A tipping stop in a wearable chair needs a click at both ends of its 14° swing. Two of these parts lie nose outward in one cross bore of the stop, with a spring between them.

- Bore: through the stop, 23 mm from its pivot; 7.15 mm in the middle, widening to 7.3 mm at both ends.
- On each side the nose rides over a fixed ridge of glass-filled nylon, 2.2 mm high, with 35° flanks and a 0.5 mm tip radius.
- At rest the nose is 10.9 mm from the stop's middle. It must be able to retreat by 1.9 mm without meeting its partner.
- Spring: 4.6 mm outside diameter, 15 mm long at rest, pushing with about 5 N there and up to 12 N on the crest.
- There should be no resting place on top of the ridge.
- Greased, but exposed to dust and damp.
- 120,000 a year.

Sliding on nylon thousands of times asks for a low-friction plastic, and the forces are only a few newtons. Acetal, injection moulded, suits both.

The body is 7 mm across, which leaves 0.15 mm in the middle of the bore and 0.3 mm at its ends. Its point has the same 35° slope as the ridge, so the two flanks lie together and the spring's push turns the stop toward one end or the other. A tip radius of only 0.8 mm leaves next to no flat on which it could balance.

Fully pressed, the nose is 9.0 mm from the middle. A length of 8.6 mm therefore keeps the two pins apart, and still gives a long guide in the bore.

A 4.9 mm hole from the open end takes the spring and ends 3.4 mm from the tip. It leaves a wall of about 1 mm and widens slightly toward its mouth, so the core draws out.

CAD program (CadQuery, mm):

```python
"""Detent pin."""

import math
import cadquery as cq

DRAFT = 0.6  # of the mouldings
DETENT_FLANK = 35
DETENT_D = 7
DETENT_L = 8.6
DETENT_TIP_R = 0.8
DETENT_BORE, DETENT_FLOOR = 4.9, 3.4  # for the spring; from the tip


def tan(angle):
    return math.tan(math.radians(angle))


def blunting(radius):
    """What a radius takes off the point of a detent pin or a ridge."""
    return radius / math.cos(math.radians(DETENT_FLANK)) - radius


def on_tip(angle):
    """A point of the rounded tip's profile, at an angle from the axis."""
    a = math.radians(angle)
    return DETENT_TIP_R * math.sin(a), DETENT_TIP_R * (math.cos(a) - 1)


def make_detent_pin():
    """Its tip is at z = 0, and points up."""
    r, apex = DETENT_D / 2, blunting(DETENT_TIP_R)
    shoulder = apex - r * tan(DETENT_FLANK)
    mouth = DETENT_BORE / 2 + (DETENT_L - DETENT_FLOOR) * tan(DRAFT)
    return (
        cq.Workplane("XZ")
        .moveTo(0, 0)
        .threePointArc(on_tip(DETENT_FLANK / 2), on_tip(DETENT_FLANK))
        .lineTo(r, shoulder)
        .lineTo(r, -DETENT_L)
        .lineTo(mouth, -DETENT_L)
        .lineTo(DETENT_BORE / 2, -DETENT_FLOOR)
        .lineTo(0, -DETENT_FLOOR)
        .close()
        .revolve(360, (0, 0, 0), (0, 1, 0))
    )


result = make_detent_pin()
```
